- Moving part of a rotary oil brake in a prosthetic knee; turns 140°. 600 a year.
- Datum: axis and middle of the chamber; x to the rear, y along the axis, vane direction up when the leg is straight.
- Chamber: radius 28, y = ±12.5, with a sprung blade sealing on a hub of about radius 10. Its fixed floor meets the hub 53° in front of the vane. A ring seal presses on each end of the hub, in a seat of radius 9.9, and the vane's seal reaches down to that radius.
- Lip seals for 16 mm at y = 15.3 to 17.3, and needle bearings without inner rings, 16 × 12, at y = 18.5 to 30.5, on both sides.
- From y = 31.5 to 37.9, a 12 mm square hole on each side takes the torque. A side cap's M8×0.5 screw comes in from each end, with its head at y = 38.1 and its tip at 31.9, in the same thread as the needle's stop.
- Two adjustable oil paths lead round the vane, one from each end. Each needle has an M6×0.5 thread, a 5 mm bore and a 3 mm seat at y = ±5; an M8×0.5 stop sits behind it at y = ±27.5. The one for straightening lies at +y, where a 4 mm check ball between needle and seat shuts it when the knee bends. It must throttle over the last 15° or so.
- 17.8 MPa, 152 N m.

Vane, hub and shaft are one piece, since any joint between them would add play. I mill it standing, from both ends, out of tempered 42CrMo4. Only the seal's slot is milled from the vane's tip, and the ports are drilled from the sides. Needles run straight on the journals, so those are induction-hardened and ground to 15.99. Threads and squares stay tough.

The vane is 8 thick, with 0.15 to the chamber at each flank and 0.12 at the tip. A slot 4.2 wide round tip and flanks holds a seal. At the hub the oil bends the vane by 17.8 × 25 × 18² / 2 = 72 N m, which makes about 290 MPa with the slots taken off.

The needle bores end 1 mm from the middle, so 2 mm of steel parts them. Ports of 2.5 mm lead from them to both sides of the vane. One lies 62° in front, so the chamber's floor begins to cover it 16° before the leg is straight.

The squares are 12.02 for a press fit. Their corners are cut to radius 7.5, and a 20° cone leads up to each journal, so the lip seals slide on unhurt.

The part in FreeCAD (millimetres):

```python
"""Vane shaft."""

import math
import FreeCAD as App
import Part
from FreeCAD import Vector


def sin(degrees):
    return math.sin(math.radians(degrees))


def cos(degrees):
    return math.cos(math.radians(degrees))


def tan(degrees):
    return math.tan(math.radians(degrees))


def leg(hypotenuse, other):
    return math.sqrt(hypotenuse**2 - other**2)


POINT_ANGLE, REAM_STOCK = 140, 0.2


def tapped(d, depth, pitch):
    return [("drill", d - pitch, depth + 1.6 * pitch), ("tap", d, depth)]


SIDES = (-1, 1)
LEAD_IN, SEAL_LEAD, RING_LEAD = 0.4, 20, 30  # a chamfer that starts a fit; the angles of the cones over which lip seals and O-rings are pushed
CAP_SCREW_THREAD = 8
CAP_SCREW_PITCH = 0.5
CHAMBER_R = 28
HUB_R = 10
CHAMBER_HALF = 12.5
VANE_T, VANE_ROOT_R, VANE_GAP, TIP_GAP = 8, 6.2, 0.15, 0.12  # at the flanks; at tip and hub. Sprung seals close them all, and follow the caps as the oil bulges them
ROTOR_R = HUB_R - TIP_GAP
SHAFT_D, SHAFT_END = 16, 37.9
JOURNAL_D = SHAFT_D - 0.01
SQUARE_W, SQUARE_R, SQUARE_PRESS = 12, 7.5, 0.02  # ground in one set-up and pressed into the retainers; the seals pass clear over its corners
JOURNAL_LEAD = (JOURNAL_D / 2 - SQUARE_R) / tan(SEAL_LEAD)
VANE_SLOT_W = 4.2
VANE_SLOT = 4.5
BEARING_W = 12
WASHER_T, END_PLAY = 0.95, 0.05  # each thrust washer is picked from a set in steps of 0.05, to leave this play on its side
HUB_SEAT_R = 9.9
HUB_SEAT = 1.8
SEAL_D, SEAL_W, CAP_LIP, CAP_WEB = 21, 2, 0.8, 1.2  # the web behind the shaft seal's groove takes the oil's thrust
SEAL_GROOVE = [(SEAL_D / 2, HUB_SEAT + CAP_LIP), (SEAL_D / 2, HUB_SEAT + CAP_LIP + SEAL_W + 0.2)]
BEARING_START = SEAL_GROOVE[1][1] + CAP_WEB
CAP_L = BEARING_START + BEARING_W
SHAFT_SHOULDER = CHAMBER_HALF + CAP_L + WASHER_T + END_PLAY
NEEDLE_THREAD = 6
NEEDLE_PITCH = 0.5
NEEDLE_BORE = 5
SEAT_D = 3
NEEDLE_TAP_L = 6.5
STOP_THREAD = CAP_SCREW_THREAD
STOP_PITCH = CAP_SCREW_PITCH
STOP_NOSE_L = 0.8
CHOKE_SEAT_Y = 5
CHOKE_STOP_Y = 27.5
PORT_D, PORT_ANGLE, CUSHION_ANGLE, PORT_IN_Y, PORT_OUT_Y = 2.5, 35, 62, 2.6, 9.5
PORTS = [(-PORT_IN_Y, PORT_ANGLE), (-PORT_OUT_Y, -PORT_ANGLE), (PORT_IN_Y, -CUSHION_ANGLE), (PORT_OUT_Y, PORT_ANGLE)]
PORT_HOLES = [(Vector(12 * sin(angle), y, 12 * cos(angle)), Vector(-sin(angle), 0, -cos(angle)), [("drill", PORT_D, 11.8)]) for y, angle in PORTS]


def needle_bore(stop, seat, end):
    """The depths of the stop's floor, the needle's seat, and the passage behind that. A cone leads the O-ring from the thread's core into the reamed bore."""
    core, tap = tapped(NEEDLE_THREAD, stop + NEEDLE_TAP_L, NEEDLE_PITCH)
    return [("flat", STOP_THREAD - STOP_PITCH, stop), core, tap, ("flat", NEEDLE_BORE - REAM_STOCK, seat), ("flat", SEAT_D, end),
            ("ream", NEEDLE_BORE, seat - 0.6), ("lead", core[1], core[2]), ("tap", STOP_THREAD, stop - STOP_NOSE_L)]


CHOKE_HOLES = [(Vector(0, s * SHAFT_END, 0), Vector(0, -s, 0), needle_bore(SHAFT_END - CHOKE_STOP_Y, SHAFT_END - CHOKE_SEAT_Y, SHAFT_END - 1)) for s in SIDES]


def drill(piece, bores):
    """Sinks the bores into the piece."""
    for at, along, cuts in bores:
        for kind, d, depth in cuts:
            r = d / 2
            piece = piece.cut(Part.makeCylinder(r, depth, at, along))
            point = {"drill": POINT_ANGLE / 2, "lead": RING_LEAD}.get(kind)
            if point:
                piece = piece.cut(Part.makeCone(r, 0, r / tan(point), at + along * depth, along))
    return piece.removeSplitter()


def vane_outline(y):
    hub, tip, half = ROTOR_R, CHAMBER_R - TIP_GAP, VANE_T / 2
    top = leg(tip, half)
    # centre of the root fillet, which touches the flank and the hub
    reach = hub + VANE_ROOT_R
    x = half + VANE_ROOT_R
    z = leg(reach, x)
    turn = math.degrees(math.atan2(z, x)) / 2
    mid_x, mid_z = x - VANE_ROOT_R * cos(turn), z - VANE_ROOT_R * sin(turn)
    hub_x, hub_z = x * hub / reach, z * hub / reach
    edges = [
        Part.Arc(Vector(-half, y, top), Vector(0, y, tip), Vector(half, y, top)),
        Part.LineSegment(Vector(half, y, top), Vector(half, y, z)),
        Part.Arc(Vector(half, y, z), Vector(mid_x, y, mid_z), Vector(hub_x, y, hub_z)),
        Part.Arc(Vector(hub_x, y, hub_z), Vector(0, y, -hub), Vector(-hub_x, y, hub_z)),
        Part.Arc(Vector(-hub_x, y, hub_z), Vector(-mid_x, y, mid_z), Vector(-half, y, z)),
        Part.LineSegment(Vector(-half, y, z), Vector(-half, y, top)),
    ]
    return Part.Face(Part.Wire([edge.toShape() for edge in edges]))


def shaft_square():
    w = SQUARE_W + SQUARE_PRESS
    square = Part.makeBox(w, 2 * SHAFT_END, w, Vector(-w / 2, -SHAFT_END, -w / 2))
    return square.common(Part.makeCylinder(SQUARE_R, 2 * SHAFT_END, Vector(0, -SHAFT_END, 0), Vector(0, 1, 0)))


def flank_slot(s):
    """From the vane's tip; its floor is round."""
    r = VANE_SLOT_W / 2
    y = CHAMBER_HALF - VANE_SLOT + r
    length = 2 * (VANE_SLOT - r)
    slot = Part.makeBox(VANE_SLOT_W, length, CHAMBER_R, Vector(-r, y if s > 0 else -y - length, HUB_SEAT_R))
    return slot.fuse(Part.makeCylinder(r, CHAMBER_R, Vector(0, s * y, HUB_SEAT_R)))


vane_half = CHAMBER_HALF - VANE_GAP
shaft = vane_outline(-vane_half).extrude(Vector(0, 2 * vane_half, 0))
shaft = shaft.cut(Part.makeBox(VANE_SLOT_W, 2 * CHAMBER_HALF, VANE_SLOT, Vector(-VANE_SLOT_W / 2, -CHAMBER_HALF, CHAMBER_R - VANE_SLOT)))
for s in SIDES:
    shaft = shaft.cut(flank_slot(s))

journal_end = SHAFT_SHOULDER - JOURNAL_LEAD
journal = Part.makeCylinder(JOURNAL_D / 2, 2 * journal_end, Vector(0, -journal_end, 0), Vector(0, 1, 0))
for s in SIDES:
    journal = journal.fuse(Part.makeCone(JOURNAL_D / 2, SQUARE_R, JOURNAL_LEAD, Vector(0, s * journal_end, 0), Vector(0, s, 0)))
shaft = shaft.fuse(journal).removeSplitter()
shaft = shaft.fuse(shaft_square()).removeSplitter()

shaft = shaft.makeChamfer(LEAD_IN, [e for e in shaft.Edges if abs(e.CenterOfMass.y) > SHAFT_END - 0.01])
shaft = drill(shaft, CHOKE_HOLES + PORT_HOLES)

result = shaft
Part.show(result)
```
